Sixty hollow links a year are needed for the wrists of robot arms, two in each arm: one leads from the forearm's roll joint to the bending joint, the other from there to the tool's joint, and a single design should do both. From the middle of the joint at its straight end, the link slides over a 61.96 mm spigot from 2 to 12 mm, with six M3 radial threads at 7 mm; the bending joint's axis crosses square to this one at 104 mm, and an equal spigot points sideways from its middle. The joints are 70 mm across, with bands that end 13 mm from their middles, and they reach up to 39 mm into the link; it also hides a cable and carries up to 34 N·m.

Both places ask for the same right-angled elbow, so I keep the two axes in one plane with no offset. The link can then be turned over for the second place, and one pattern and one core box serve all sixty.

It is sand cast in A356 with a 3.4 mm wall. The narrowest section is about 27 × 61 mm; 34 N·m, bending this oval across its 27 mm, gives roughly 10 MPa in it. The room inside follows the deeper of the two joint ends: the shell's back lies up to 46 mm from the straight end's axis, which leaves space for the motor's end and a circuit board.

The necks are bored to 62 mm, turned to 67.4 mm and drilled for six countersunk M3 screws each. The turned outside ends 13.4 mm from the joint's middle, just past the band, where the cast surface begins. The outside is painted.

CAD program (CadQuery, mm):

```python
"""Wrist link."""

import math
import cadquery as cq

CLEARANCE = {2: 2.4, 2.5: 2.9, 3: 3.4, 4: 4.5, 5: 5.5, 6: 6.6, 8: 9}
WRIST_L = 104
LINK_WALL, SEAM = 3.4, 0.4
WRIST_ROWS = [
    (35, 13.4, -35, 13.4, 35, 0.5, 2, 2), (35, 19, -35, 18, 35, 0.5, 2, 2), (35, 27, -35, 23, 35, 0.5, 2, 2),
    (32.5, 35.5, -35.5, 29, 34.5, 0.49, 2, 2), (21, 41, -36.5, 35, 34, 0.45, 2.3, 2), (3, 45, -38, 42, 33, 0.47, 2.5, 2),
    (-10, 51, -40, 51, 31.5, 0.5, 2.5, 2.5), (-16, 59, -42.5, 64, 30.5, 0.5, 2.8, 2.8), (-17, 64, -45, 82, 31, 0.5, 3, 3),
    (-17, 66.5, -46, 104, 32, 0.51, 2.8, 3.6), (-16.5, 68, -45.5, 124, 34, 0.53, 2.4, 2.5), (-16, 68.5, -39, 135.5, 35, 0.53, 2.1, 2.1),
    (-15, 69, -27, 139, 35, 0.5, 2, 2), (-14.2, 69, -18, 139, 35, 0.5, 2, 2), (-13.4, 69, -13.4, 139, 35, 0.5, 2, 2),
]
COLLAR_Z = 2
BAND, NECK, SPIGOT = 13, 67.4, 62
RADIAL, RADIAL_Z = 3, 7


def countersunk(origin, m, depth, sunk=0):
    """For ISO 10642, along x, with the head's top at the origin."""
    r, head = CLEARANCE[m] / 2, 1.12 * m
    return (
        cq.Workplane("XZ", origin=origin)
        .polyline([(sunk, 0), (sunk, head + sunk), (r - head, r), (-depth, r), (-depth, 0)])
        .close()
        .revolve(360, (0, 0), (1, 0))
    )


def section_points(row, count=32):
    """A full oval: part superellipse, part ellipse, so that the flat sides keep a crown, which is their draft."""
    xi, zi, xo, zo, half, widest, full_in, full_out = row
    inner, outer = cq.Vector(xi, 0, zi), cq.Vector(xo, 0, zo)
    centre, points = inner + (outer - inner) * widest, []
    for k in range(count):
        c, s = math.cos(math.tau * k / count), math.sin(math.tau * k / count)
        n = 2 + 1.9 * ((full_in if c > 0 else full_out) - 2)
        r = 0.4 + 0.6 * (abs(c) ** n + abs(s) ** n) ** (-1 / n)
        points.append(centre + ((inner if c > 0 else outer) - centre) * (abs(c) * r) + cq.Vector(0, half * s * r, 0))
    return points


def halved(rows):
    """The rows with one more between each two, on curves that never overshoot."""
    slope = lambda u, v: 2 * u * v / (u + v) if u * v > 0 else 0
    padded = [[2 * a - b for a, b in zip(rows[0], rows[1])], *rows, [2 * a - b for a, b in zip(rows[-1], rows[-2])]]
    out = [rows[0]]
    for four in zip(padded, padded[1:], padded[2:], padded[3:]):
        out += [tuple((b + c) / 2 + (slope(b - a, c - b) - slope(c - b, d - c)) / 8 for a, b, c, d in zip(*four)), four[2]]
    return out


def link_body(rows, wall=0):
    """One loft from socket to socket; with wall, the room inside it."""
    sections, wires = [section_points(row) for row in halved(rows)], []
    for k, points in enumerate(sections):
        n, middle = len(points), (points[0] + points[len(points) // 2]) * 0.5
        if wall and 0 < k < len(sections) - 1:
            along = [(b - p).normalized() + (p - a).normalized() for a, p, b in zip(sections[k - 1], points, sections[k + 1])]
            normals = [(points[(i + 1) % n] - points[i - 1]).cross(along[i]).normalized() for i in range(n)]
            points = [p - v * math.copysign(wall, v.dot(p - middle)) for p, v in zip(points, normals)]
        elif wall:
            points = [p - (p - middle).normalized() * wall for p in points]
        way = lambda i: ((points[(i + 1) % n] - points[i - 1]) * 8 - (points[(i + 2) % n] - points[i - 2])) * (1 / 12)
        quarters = [
            cq.Edge.makeSpline(
                [points[(a + i) % n] for i in range(n // 4 + 1)],
                tangents=[way(a), way((a + n // 4) % n)],
                parameters=list(range(n // 4 + 1)),
                scale=False,
            )
            for a in range(0, n, n // 4)
        ]
        wires.append(cq.Wire.assembleEdges(quarters))
    return cq.Solid.makeLoft(wires)


WRIST_SOCKETS = [cq.Location(), cq.Location((0, 0, WRIST_L), (0, 1, 0), -90)]

# each neck slides over a cartridge's spigot, under the band
neck_top = BAND + SEAM + 1.5
neck = (
    cq.Workplane("XZ")
    .polyline([
        (SPIGOT / 2, COLLAR_Z + 0.5), (SPIGOT / 2 + 0.5, COLLAR_Z), (NECK / 2, COLLAR_Z),
        (NECK / 2, neck_top), (SPIGOT / 2, neck_top),
    ])
    .close()
    .revolve(360, (0, 0), (0, 1))
)

screw = countersunk((NECK / 2 - 0.25, 0, RADIAL_Z), RADIAL, 4, 0.3)
neck_screws = cq.Compound.makeCompound(
    [screw.rotate((0, 0, 0), (0, 0, 1), 30 + 60 * k).val() for k in range(6)]
)

shell = cq.Workplane(obj=link_body(WRIST_ROWS)).cut(cq.Workplane(obj=link_body(WRIST_ROWS, LINK_WALL)))
for place in WRIST_SOCKETS:
    shell = shell.union(cq.Workplane(obj=neck.val().moved(place)))
for place in WRIST_SOCKETS:
    shell = shell.cut(cq.Workplane(obj=neck_screws.moved(place)))

result = shell
```
